- Locks the door of a grill's firebox from behind when the outside handle is turned a quarter.
- Datum: the handle spindle's axis and the shoulder on its inner end. Beyond the shoulder comes a 9 mm square, 2.7 mm long, then an M8 thread with a 16 mm washer and a nut. Round the spindle, between door and tongue, lies a wave washer, 22 mm across and 1.2 mm high as fitted.
- The edge of the door opening is 56 mm to the side of the axis. The wall's inner face lies 4.3 mm further in than the shoulder.
- Unlocked, the tongue points down and must come out through the opening, whose lower edge is 77 mm from the axis.
- It should catch a door that is not quite closed.
- Load: a 50 N pull on the locked door, taken at the wall's edge.
- Hot, with ash and no grease. 30,000 a year.

The tongue has to step back behind the wall, so it is a strip with a joggle: 22 mm wide and 3 mm thick, of mild steel S235. The joggle is 5 mm deep, which leaves 0.7 mm between tongue and wall.

At 84 mm long, 72 mm of it beyond the axis, it reaches 16 mm past the opening's edge, and still clears the lower edge by 5 mm when it points down. The last 12 mm slope 3 mm away from the wall. This ramp catches a door that stands slightly open and draws it in.

The hole is 9.2 mm square. Since the strip is 0.3 mm thicker than the square is long, the nut clamps it hard against the shoulder.

The weakest section is beside the hole: 50 × 56 / (12.8 × 3² / 6) = 146 MPa, under the 235 MPa yield of cold steel. At 300 °C only about 150 MPa of that is left, so the hot tongue holds with next to no margin, and any hotter it starts to yield. The strip must therefore grow from 22 to 28 mm in width: with 18.8 mm left beside the hole, the stress falls to 50 × 56 / (18.8 × 3² / 6) = 99 MPa. A progressive die makes it; nickel plating keeps the ramp smooth.

The part in CadQuery (millimetres):

```python
"""Latch tongue. Its tip slopes away from the panel, and draws the door shut."""

import math

import cadquery as cq

SHEET = 1
SINK = 1.5
DOOR_T = 1.5
DOOR_Z = 7.5
SQUARE = 9
TONGUE_L = 72
TONGUE_T = 3
TONGUE_PLAY = 0.7
TONGUE_RAMP, TONGUE_LEAD, LATCH_WAVE = 12, 3, 1.2  # LATCH_WAVE is the fitted height of a wave washer that stands 2 high when free
JOURNAL_L = DOOR_T + LATCH_WAVE

crank = DOOR_Z - SINK - JOURNAL_L + SHEET + TONGUE_PLAY
ramp = math.atan2(TONGUE_LEAD, TONGUE_RAMP)
ramp_miter = TONGUE_T * math.tan(ramp / 2)
crank_miter = TONGUE_T * math.tan(math.radians(45) / 2)

top = [(TONGUE_L, -crank - TONGUE_LEAD), (TONGUE_L - TONGUE_RAMP, -crank), (20 + crank, -crank), (20, 0), (-12, 0)]
bottom = [
    (TONGUE_L - TONGUE_T * math.sin(ramp), -crank - TONGUE_LEAD - TONGUE_T * math.cos(ramp)),
    (TONGUE_L - TONGUE_RAMP - ramp_miter, -crank - TONGUE_T),
    (20 + crank - crank_miter, -crank - TONGUE_T),
    (20 - crank_miter, -TONGUE_T),
    (-12, -TONGUE_T),
]
tongue = cq.Workplane("XZ").polyline(top + bottom[::-1]).close().extrude(22 / 2, both=True)

# Each bend has the radius TONGUE_T inside and 2 * TONGUE_T outside
inside = [bottom[1], top[2], bottom[3]]
outside = [top[1], bottom[2], top[3]]
for points, radius in ((inside, TONGUE_T), (outside, 2 * TONGUE_T)):
    for x, z in points:
        tongue = tongue.edges(cq.selectors.NearestToPointSelector((x, 0, z))).fillet(radius)

tongue = tongue.faces("<X or >X").edges("not |Y").fillet(9)
result = tongue.cut(cq.Workplane("XY").box(SQUARE + 0.2, SQUARE + 0.2, 3 * TONGUE_T))
```
